A flat stay of 304 stainless steel, 3 mm thick and 18 mm wide, stops a cabinet door when it is fully open. At each end it hangs under a steel face and turns on the part we need here. One end has an 8.4 mm hole, the other a slot of that width.

An M5 screw from below clamps the part to the face. Between face and stay lie a wave washer (bore 8.2 mm, 0.8 mm high as fitted, pressing with 12 N) and a nylon washer (bore 8.4 mm, 1.6 mm thick). The stay must stay free to turn and slide, with about 5 N of drag, however hard the screw is tightened. At the end of the slot the stay can pull sideways with 215 N. The cabinet is wiped with disinfectant. 200 a year.

The drag must come from the wave washer and not from the screw, so the screw has to tighten against something solid. That is the bush's neck. It is 5.4 mm long, exactly the stay plus both washers: 3 + 1.6 + 0.8. Only the stay's upper face rubs on nylon, at a friction of about 0.2. Its lower face lies bare on the flange, and dry stainless steel on stainless steel rubs at about 0.5 or more. With 12 N on both, the drag is 12 × (0.2 + 0.5) = 8.4 N, two thirds too much. So before assembly the 1.6 mm nylon washer must give way to two of 0.8 mm, one above the stay and one below. The drag is then 12 × 2 × 0.2 = 4.8 N, close to 5 N, and the neck stays 5.4 mm long.

The neck is 8 mm in diameter and runs free in the 8.4 mm slot. Below it a flange, 15 mm across and 1.5 mm thick, carries the stay and overlaps the slot by 3.3 mm on each side. It stays inside the stay's 18 mm width, so no edge sticks out. The bore is 5.5 mm for the M5 screw.

A side pull of 215 N acts 3.9 mm from the clamped face and bends the neck with about 21 MPa. With a nylon washer below the stay, it acts at 3.1 mm and bends the neck with about 17 MPa.

All surfaces are round, so it is turned from bar and parted off. 303 stainless steel cuts cleanly and resists wiping.

The model, in OpenSCAD:

```openscad
// Stay bush. Clamped by its screw. A wave washer presses the stay toward its flange, with nylon on both sides of the stay: 5 N of drag, which holds the door at any angle on a floor of 3 degrees

$fn = 96;

clear_5 = 5.5;  // ISO 273 clearance hole
stay_w = 18;
stay_t = 3;
stay_bush_d = 8;
stay_flange_t = 1.5;
nylon_t = 1.6;  // the stay's two nylon washers of 0.8 together
wave_t = 0.8;   // its wave washer as fitted

stay_neck = stay_t + nylon_t + wave_t;

inner = clear_5 / 2;
shank = stay_bush_d / 2;
flange = stay_w / 2 - 1.5;
neck = -stay_neck;

// A piece revolved about z from its (radius, z) outline.
module turned(profile) {
    rotate_extrude() polygon(profile);
}

turned([
    [inner, 0],
    [inner, neck - stay_flange_t],
    [flange, neck - stay_flange_t],
    [flange, neck],
    [shank, neck],
    [shank, 0]
]);
```
